This upright plate is the inner wall of a wheel bay on a 12 kg indoor robot; two a year. Places are y/z: rearward, and above ground. M4 screws hold beams at 7.2/143.7, 106.2/242.7, 4/17, 4/98, 330/18, 330/215 and 330/244; axles 55/52, 276/52; a motor bridge 120/78, 186/78, located by 3 mm pins at 132/78 and 174/78; a turret motor 220.9/233, 259.9/233; the tunnel 92/205, 95/135, 153/135, 287/63; the floor at z 25, y 55, 153, 220, 310; controllers 287/104, 287/160; the deck at z 245, y 144, 208, 280. Flanged 14 mm bearings sit at 120/52 and 186/52. A 5 mm stop pin presses with 111 N on a 45 degree edge that rises rearward from -2/143. A knock brings 150 N into the front beams. Room: y -10 to 350, z 5 to 255.

Nearly thirty fixings lie in one plane, so a flat plate suits them all. It is 3 mm 6061-T6, laser-cut. The same piece serves left and right.

Most of the sheet between the fixings carries nothing. I join the fixings with straight webs 6 mm wide and cut triangular windows between them, with rounded corners. The 150 N knock is worst when it all comes in at 4/98, part-way up the front web, because it bends this web. The web is 9 mm wide and runs 125 mm, from 4/17 to 4/142. Even if its ends were free to turn, the moment would be 150 x 81 x 44 / 125 = 4277 N mm, and the stress 4277 / (3 x 9 x 9 / 6) = 106 MPa. 6061-T6 yields at about 240 MPa, so the web holds. The windows keep 6.5 mm away from each screw's centre, and 12 mm from each bearing's.

The upper front corner is cut at 45 degrees, and this edge is the stop for the pin.

The laser is not accurate enough for everything. The bearing seats are finished to 13.99 mm for a light press fit, with a small lead-in. The two pin holes are reamed to 3.1 mm, because the pins set where the motors stand. Screw holes are 4.5 mm and simply clear the screws.

The part in CadQuery (millimetres):

```python
"""Inner plate, lying flat: the brief's y runs along x, and its z along y."""

import math
import cadquery as cq

LEFT, RIGHT = -1, 1
SIDES = (LEFT, RIGHT)


def polar(radius, angle, centre=(0, 0)):
    return centre[0] + radius * math.cos(math.radians(angle)), centre[1] + radius * math.sin(math.radians(angle))


M4_CLEAR = 4.5
DOWEL_SLIP = 3.1
BEARING_SEAT = 13.99
SEAT_CHAMFER = 0.3
PLATE = 3
FRONT, REAR, SILL, DECK = -2, 336, 12, 252
SLOPE_FOOT, SLOPE_ANGLE = (FRONT, 143), 45
SLOPE_HEAD = (FRONT + DECK - SLOPE_FOOT[1], DECK)
BEAM = 8
COVER_T = 2
COVER_ROWS = (7, 147)  # along the slope
SLOPE_BEAMS = [polar(COVER_T + BEAM / 2, SLOPE_ANGLE - 90, polar(s, SLOPE_ANGLE, SLOPE_FOOT)) for s in COVER_ROWS]
WEDGE_BEAMS = [(4, 17), (4, 98)]
REAR_BEAMS = [(330, 18), (330, 215), (330, 244)]
SIGN_SCREWS = [(y, z) for y in (181, 288) for z in (182, 244)]
FLOOR_SCREWS = [(y, 25) for y in (55, 153, 220, 310)]
HUB_PLATE_SCREWS = [(287, 104), (287, 160)]
WHEEL_R = 52
AXLES = {"front": (55, WHEEL_R), "rear": (276, WHEEL_R)}
COUNTERSHAFTS = {"front": (120, WHEEL_R), "rear": (186, WHEEL_R)}
BRIDGE_Z = 74
BRIDGE_T = 8
BRIDGE_Y = (COUNTERSHAFTS["front"][0] + COUNTERSHAFTS["rear"][0]) / 2
BRIDGE_SCREWS = [(y, BRIDGE_Z + BRIDGE_T / 2) for y, _ in COUNTERSHAFTS.values()]
BRIDGE_DOWELS = [(BRIDGE_Y + s * 21, BRIDGE_Z + BRIDGE_T / 2) for s in SIDES]  # they set where the motors stand
STANDOFFS = [(92, 205), (95, 135), (153, 135), (287, 63)]
TURRET_Y = 207
DECK_UNDER = DECK - PLATE
RAIL_SCREWS = (144, 208, 280)
RING_TEETH = 206
PINION_TEETH = 70
PINION_ANGLE = 166
PINION_AT = polar((RING_TEETH + PINION_TEETH) / 2, PINION_ANGLE, (0, TURRET_Y))  # across the robot, rearward
MOUNT_Z = 229
MOUNT_SCREWS = [(PINION_AT[1] + s * 19.5, MOUNT_Z + 4) for s in SIDES]
WEB, POCKET_R = 6, 3
NODES = dict(A=(4, 17), C=(4, 142), D=(48, 186), E=(108, 246), T=(181, 246), U=MOUNT_SCREWS[0], Z=MOUNT_SCREWS[1], H=(331, 246), I=(331, 135), J=(331, 17),
             K=(120, 17), L=(186, 17), W=AXLES["front"], X=AXLES["rear"], Q=BRIDGE_SCREWS[0], R=BRIDGE_SCREWS[1],
             M=STANDOFFS[1], N=STANDOFFS[2], O=(220, 135), P=STANDOFFS[0], S=SIGN_SCREWS[0], V=SIGN_SCREWS[2], Y=HUB_PLATE_SCREWS[0])
CELLS = "AWC AKW CWM WQM WKQ CMD DMP MQN QRN KLRQ NRO MNP PNS PSE EST SNO SOU SUT OZU OVZ ZVH VIH OYV YIV OXY XIY ORX RLX LJX XJI".split()


def pockets(nodes, cells, bosses, web=WEB, radius=POCKET_R):
    """The windows of a truss; bosses are (places, radius) of metal that stays round the holes."""
    rims = []
    for cell in cells:
        outline = cq.Wire.makePolygon([cq.Vector(*nodes[n], 0) for n in cell], close=True)
        for rim in outline.offset2D(-web / 2 - radius, "intersection"):
            rims.extend(rim.offset2D(radius, "arc"))
    windows = cq.Workplane("XY").newObject(rims).toPending().extrude(PLATE)
    for places, r in bosses:
        windows = windows.cut(cq.Workplane("XY").pushPoints(places).circle(r).extrude(PLATE))
    return windows


screws = [*STANDOFFS, *FLOOR_SCREWS, *HUB_PLATE_SCREWS, *[(y, DECK_UNDER - BEAM / 2) for y in RAIL_SCREWS]]
dowels = BRIDGE_DOWELS
seats = list(COUNTERSHAFTS.values())

screws = [*screws, *SLOPE_BEAMS, *WEDGE_BEAMS, *REAR_BEAMS, *AXLES.values(), *BRIDGE_SCREWS, *MOUNT_SCREWS]
windows = pockets(NODES, CELLS, [(screws, 6.5), (dowels, 5), (seats, 12)])
plate = (
    cq.Workplane("XY")
    .polyline([(FRONT, SILL), (REAR, SILL), (REAR, DECK), SLOPE_HEAD, SLOPE_FOOT])
    .close()
    .extrude(PLATE)
    .edges("|Z")
    .fillet(3)
    .cut(windows)
)
for places, d in ((screws, M4_CLEAR), (seats, BEARING_SEAT), (dowels, DOWEL_SLIP)):
    plate = plate.cut(cq.Workplane("XY").pushPoints(places).circle(d / 2).extrude(PLATE))

# lead-ins of the bearing seats
plate = (
    plate.edges("%CIRCLE")
    .filter(lambda e: math.isclose(2 * e.radius(), BEARING_SEAT))
    .chamfer(SEAT_CHAMFER)
)

result = plate
```
